Please design the jacket that seals and insulates a wound current-transformer core, and that twists with it when the loop is opened by about 20 degrees.

Datum: window centre, core mid-plane. The core's centre line is a 311.4 x 133.4 mm rectangle with 16 mm corners. Taped coils, 23.7 mm in diameter, fill both long legs; their splices reach z = +15.5. Spacers on the coils end at y = ±50.8 and ±82.55, and stand at z = -20.

The joint is at x = +155.7, y = 0. Its brass bands, 11.3 x 19.2 mm, are closed and sealed from 13 mm either side of y = 0 and end at 25 mm. A hand-turned screw at y = 3.9 needs finger room. The 8.6 mm lead sleeve leaves at about (-170, 55, 9), some 30 degrees off the end face, with a buried tie at that corner.

Busbars 100 mm wide pass through the middle. Boards are damp and oily, for 0.72 kV. We need 2,000 a year.

The jacket must be seamless round a core that cannot be taken out again, and must stretch as the loop twists. I cast it in two-part silicone, in an aluminium mould; the core inside restrains shrinkage.

The spacers set the long legs at 31.75 mm wide, which leaves 4.03 mm over the taped coils. A height of 40 mm leaves 4.5 mm over the splices. Outside it measures 339.7 x 165.1 mm, and the window 279.4 x 101.6 mm, so a 100 mm bar has 0.8 mm a side.

A 30 mm gap bares the joint for the fingers. Its faces stand 15 mm from the middle, so 2 mm of sealed band projects for the mould to shut on and 10 mm is buried.

Three outer corners and the window's corners have a 25 mm radius. The corner at the lead stays nearly square, at 2 mm, to keep more rubber over the sleeve and its tie. The top edges are rounded by 2 mm.

CAD program (FreeCAD, mm):

```python
"""Body."""

import math
import FreeCAD as App
import Part
from FreeCAD import Vector

INCH = 25.4
LENGTH, WIDTH, HEIGHT = 13.375 * INCH, 6.5 * INCH, 40
WINDOW_L, WINDOW_W = 11 * INCH, 4 * INCH  # takes 100 mm busbars
CORNER_R, SQUARE_R, EDGE_R = 25, 2, 2
GAP = 30
MID = HEIGHT / 2
CORE_X, CORE_Y, CORE_R = WINDOW_L / 2 + 16, (WIDTH + WINDOW_W) / 4, 16
LEAVES = 24
LEAF_T = 0.35
LEAF_PITCH = 0.37
PACK_W = (15, 17, 17, 15)  # the four packs, from the window outward
STACK = (LEAVES - 1) * LEAF_PITCH + LEAF_T
BRASS_T = 1
BRASS_R = 0.8
BRASS_ROOT = 25
BAND_PLAY, ROOF_PLAY = 0.4, 0.1  # room for the steel inside the brass bands: the first all on the outer side, the second both above and below
BAND_X = CORE_X + BAND_PLAY / 2
BRASS_W, BRASS_H = STACK + BAND_PLAY + 2 * BRASS_T, max(PACK_W) + 2 * (ROOF_PLAY + BRASS_T)
TAPE, WIRE, PITCH, LAYERS, LAYER_TURNS = 0.2, 0.7, 0.78, 3, 165  # half a turn more leads up to each next layer
COIL_R, FORMER_L, COIL_X = 9.55, 278, 72  # wound round, over rigid formers that shut the steel's edges in
COIL_L, COIL_OUT = LAYER_TURNS * PITCH + WIRE, COIL_R + LAYERS * WIRE
TAIL, TAIL_R, FOLD_R, TAIL_Z = 10, 2, 1, 13.4  # the tails are crimped and taped standing up, and then folded down onto the coil
TURN_X = LAYER_TURNS * PITCH / 2
SPLICE_D, SPLICE_L, SPLICE_X = 2.8, 12, TAIL - TURN_X  # the tail runs right through; each half is crimped on it and on a link or bridge
SPLICE_TAPE = 0.5
LINK_D, LINK_L, LINK_OFF = 1, 2 * COIL_X + SPLICE_L / 2, 1.4  # enamelled wires that link the coils, beside the tails; they leave room in a splice for the lead's core
SPACER_X, SPACER_T, SPACER_FOOT, SPACER_TIP, SPACER_TOP = 85, 4, 14, 2, 6
LEAD_D, CORE_WIRE_D, CORE_APART = 7.6, 2.6, 1.4  # 2 x 16 AWG
SLEEVE_WALL, SLEEVE_END = 0.5, -52
SLEEVE_D = LEAD_D + 2 * SLEEVE_WALL
SLEEVE_X = -(LENGTH + SLEEVE_D) / 2
LEAD_Z, LEAD_SLANT, LEAD_R, LEAD_TAIL = 9, 45, 30, 8
CORNER = App.Placement(Vector(CORE_R - CORE_X, CORE_Y - CORE_R, 0), App.Rotation(Vector(0, 0, 1), 180 - LEAD_SLANT)) * App.Placement(Vector(CORE_R, 0, 0), App.Rotation())  # on the core's centre line, x outward
LEAD_OFF = STACK / 2 + TAPE + SLEEVE_D / 2
TIE_W, TIE_T, HEAD_L, HEAD_W, HEAD_H = 4.8, 1.3, 8, 7.9, 5.6
PACKS = [(STACK, PACK_W[0]), (STACK - LEAVES * LEAF_PITCH / 2, PACK_W[1])]  # the section over all four packs, and over the middle two


def edges_along(shape, axis):
    """The straight edges parallel to an axis."""
    return [e for e in shape.Edges
            if isinstance(e.Curve, Part.Line) and abs(e.tangentAt(e.FirstParameter).dot(axis)) > 0.999]


def top_edges(shape):
    return max(shape.Faces, key=lambda f: f.CenterOfMass.z).Edges


def polygon(points):
    return Part.makePolygon(points + points[:1])


def fillet_polyline(corners, radius):
    """A path through the corners, each rounded in its own plane."""
    points = [Vector(c) for c in corners]
    edges, start = [], points[0]
    for before, corner, after in zip(points, points[1:], points[2:]):
        back, ahead = (before - corner).normalize(), (after - corner).normalize()
        half = back.getAngle(ahead) / 2
        inward = (back + ahead).normalize()
        first = corner + back * (radius / math.tan(half))
        middle = corner + inward * (radius / math.sin(half) - radius)
        last = corner + ahead * (radius / math.tan(half))
        edges += [Part.makeLine(start, first), Part.Arc(first, middle, last).toShape()]
        start = last
    edges.append(Part.makeLine(start, points[-1]))
    return Part.Wire(edges)


def half_core():
    """The rear half of the taped stack as far as the brass band."""
    upper = [(side * t / 2, w / 2) for side in (1, -1) for t, w in PACKS[::side]]
    path = fillet_polyline([(CORE_X, BRASS_ROOT, 0), (CORE_X, CORE_Y, 0), (-CORE_X, CORE_Y, 0), (-CORE_X, 0, 0)], CORE_R)
    section = polygon([Vector(CORE_X + x, BRASS_ROOT, z) for x, z in upper + [(-x, -z) for x, z in upper]])
    return path.makePipeShell([section.makeOffset2D(TAPE, 2)], True, False)


def wire(corners, d, radius):
    path = fillet_polyline(corners, radius)
    start, ahead = Vector(corners[0]), Vector(corners[1])
    section = Part.Wire([Part.Circle(start, ahead - start, d / 2).toShape()])
    return path.makePipeShell([section], True, False)


def tails():
    """A coil's start, and its finish, which is led back to the same end."""
    fold = TURN_X + TAIL_R + FOLD_R
    return [wire([(x, side * TAIL_R, z) for x, z in ((side * TURN_X, layer), (side * fold, layer), (side * fold, TAIL_Z), (SPLICE_X - side * SPLICE_L / 2, TAIL_Z))], WIRE, FOLD_R)
            for side, layer in ((-1, COIL_R + WIRE / 2), (1, COIL_OUT - WIRE / 2))]


def rod(d, length):
    return Part.makeCylinder(d / 2, length, Vector(-length / 2, 0, 0), Vector(1, 0, 0))


def taped_coil():
    """The shape that tape takes round a coil and, at one end, over its two splices."""
    r, top = SPLICE_D / 2 + SPLICE_TAPE, TAIL_R + LINK_OFF
    reach = COIL_OUT - r
    angle = math.atan2(TAIL_Z, top) - math.acos(reach / math.hypot(top, TAIL_Z))
    side = (reach * math.cos(angle), reach * math.sin(angle))
    points = [Vector(-COIL_L / 2, y, z)
              for y, z in (side, (top, TAIL_Z), (-top, TAIL_Z), (-side[0], side[1]), (0, -reach))]
    lines = Part.makePolygon(points[:4]).Edges
    arc = Part.Arc(points[3], points[4], points[0]).toShape()
    outline = Part.Wire(lines + [arc]).makeOffset2D(r + TAPE)
    splices = Part.Face(outline).extrude(Vector(COIL_L + 2 * SPLICE_X, 0, 0))
    return rod(2 * (COIL_OUT + TAPE), COIL_L).fuse(splices).removeSplitter()


def make_spacer():
    """A saddle that stands on the mould's floor and spans its walls, so that 4 mm of rubber cover the coil; it stays in the body."""
    wall = (WIDTH - WINDOW_W) / 4
    right = [(SPACER_FOOT / 2, -MID), (wall - 1, -SPACER_TOP), (wall, -SPACER_TIP / 2), (wall, SPACER_TIP / 2), (wall - 1, SPACER_TOP)]
    outline = polygon([Vector(-SPACER_T / 2, y, z) for y, z in right + [(-y, z) for y, z in right[::-1]]])
    return Part.Face(outline).extrude(Vector(SPACER_T, 0, 0))


LEGS = [(0, CORE_Y), (0, -CORE_Y)]
COILS = [(x, y) for _, y in LEGS for x in (-COIL_X, COIL_X)]
SPACERS = [(x, y) for _, y in LEGS for x in (-SPACER_X, SPACER_X)]
LINKS = [(LINK_L / 2 - COIL_X + SPLICE_X, y + side * (TAIL_R + LINK_OFF), TAIL_Z) for _, y in LEGS for side in (-1, 1)]  # on each leg, start to start and finish to finish
WIRE_R = 3
BRIDGES = [([(x, side * (CORE_Y + off), TAIL_Z) for side in (1, -1) for x in (SPLICE_X - COIL_X, -CORE_X - off)[::side]], CORE_R + off)
           for off in (-TAIL_R - LINK_OFF, TAIL_R + LINK_OFF)]
START, FINISH = (Vector(SPLICE_X - COIL_X, CORE_Y + side * (TAIL_R + LINK_OFF / 2), TAIL_Z) for side in (-1, 1))
STRIPPED = [CORNER.multVec(Vector(LEAD_OFF, -LEAD_TAIL - ahead, LEAD_Z)) for ahead in (0, 6)]
LEAD_START = STRIPPED[0]
BLACK = [*(p - Vector(0, 0, CORE_APART) for p in STRIPPED), FINISH + Vector(-16, 7, -4), FINISH - Vector(13, 0, 0), FINISH]
WHITE = [*(p + Vector(0, 0, CORE_APART) for p in STRIPPED), START + Vector(-17, 1, -2.5), START - Vector(11, 0, 0), START]


def lead_corners():
    """From the sheath's end, out of the rubber and along the closed end; in the mould it has turned less far."""
    slant, turned = math.radians(LEAD_SLANT), math.radians(LEAD_SLANT - LEAD_SLANT / 3)
    run = (LEAD_START.x - SLEEVE_X - LEAD_R * (1 - math.cos(slant))) / math.sin(slant)
    run += LEAD_R * math.tan((slant - turned) / 2)
    bend = LEAD_START + Vector(-math.sin(slant), -math.cos(slant), 0) * run
    end = bend + Vector(-math.sin(turned), -math.cos(turned), 0) * (bend.y - SLEEVE_END)
    return [LEAD_START, bend, end]


def copies(part, places):
    return [part.translated(Vector(*place)) for place in places]


def wound_core():
    """All that the rubber is cast round, as one solid."""
    band = Part.makeBox(BRASS_W, 2 * BRASS_ROOT, BRASS_H, Vector(BAND_X - BRASS_W / 2, -BRASS_ROOT, -BRASS_H / 2))
    band = band.makeFillet(BRASS_R + BRASS_T, edges_along(band, Vector(0, 1, 0)))
    core = half_core()
    parts = [core.mirror(Vector(0, 0, 0), Vector(0, 1, 0)), band]
    parts += copies(rod(2 * COIL_R, FORMER_L), LEGS)
    parts += copies(taped_coil(), COILS)
    parts += copies(make_spacer(), SPACERS)
    parts += copies(rod(LINK_D, LINK_L), LINKS)
    for corners, radius in BRIDGES:
        parts.append(wire(corners, LINK_D, radius))
    for tail in tails():
        parts += copies(tail, COILS)
    for corners in (BLACK, WHITE):
        parts.append(wire(corners, CORE_WIRE_D, WIRE_R))
    parts.append(wire(lead_corners(), SLEEVE_D, LEAD_R))
    tie = make_anchor_tie()
    tie.Placement = ANCHOR_AT
    parts.append(tie)
    for part in parts:
        core = core.fuse(part)
    return core


def jacket():
    """The outside of the rubber."""
    up = Vector(0, 0, 1)
    square = Vector(-LENGTH / 2, WIDTH / 2, 0)

    def from_square(edge):
        return edge.CenterOfMass.distanceToPoint(square)

    body = Part.makeBox(LENGTH, WIDTH, HEIGHT, Vector(-LENGTH / 2, -WIDTH / 2, -MID))
    body = body.makeFillet(CORNER_R, sorted(edges_along(body, up), key=from_square)[1:])
    body = body.makeFillet(SQUARE_R, [min(edges_along(body, up), key=from_square)])
    window = Part.makeBox(WINDOW_L, WINDOW_W, HEIGHT, Vector(-WINDOW_L / 2, -WINDOW_W / 2, -MID))
    window = window.makeFillet(CORNER_R, edges_along(window, up))
    body = body.cut(window)
    body = body.makeFillet(EDGE_R, top_edges(body))
    return body.cut(Part.makeBox(2 * GAP, GAP, HEIGHT, Vector(CORE_X - GAP, -GAP / 2, -MID)))


ANCHOR_AT = CORNER * App.Placement(Vector(0, 0, 0), App.Rotation(Vector(1, 0, 0), 180))  # head down


def make_anchor_tie():
    """Round the core's corner and the lead, biting into the sheath: a pull on the lead ends in the steel and spares the splices"""
    x, z = STACK / 2 + 2 * TAPE, max(PACK_W) / 2 + TAPE
    across = Vector(0, 1, 0)
    outline = polygon([Vector(px, TIE_W / 2, pz)
                       for px, pz in ((-x, z), (x, z), (LEAD_OFF + 7.5, -LEAD_Z - 7), (-x, 0.6 - z))])
    inside = Part.Face(outline).extrude(across * -TIE_W)
    inside = inside.makeFillet(LEAD_D / 2, [max(edges_along(inside, across), key=lambda e: e.CenterOfMass.x)])
    inside = inside.makeFillet(1, [e for e in edges_along(inside, across) if e.CenterOfMass.x < x + 1])
    side = max(inside.Faces, key=lambda f: f.CenterOfMass.y)
    strap = Part.Face(side.OuterWire.makeOffset2D(TIE_T)).extrude(across * -TIE_W).cut(inside)

    head = Part.makeBox(HEAD_L, HEAD_W, HEAD_H, Vector(-HEAD_L / 2, -HEAD_W / 2, z))
    head = head.makeFillet(HEAD_L / 5, edges_along(head, Vector(0, 0, 1)))
    head = head.makeFillet(TIE_T / 2, top_edges(head))

    slot_w = TIE_W + TIE_T / 2
    slot = Part.makeBox(3 * TIE_T, slot_w, HEAD_H / 2, Vector(-3 * TIE_T / 2, -slot_w / 2, z + HEAD_H / 2))
    slot = slot.cut(Part.makeBox(TIE_T, TIE_W, HEAD_H / 2, Vector(-TIE_T / 2, -TIE_W / 2, z + HEAD_H / 2)))
    return strap.fuse(head).cut(slot).removeSplitter()


result = jacket().cut(wound_core()).removeSplitter()
Part.show(result)
```
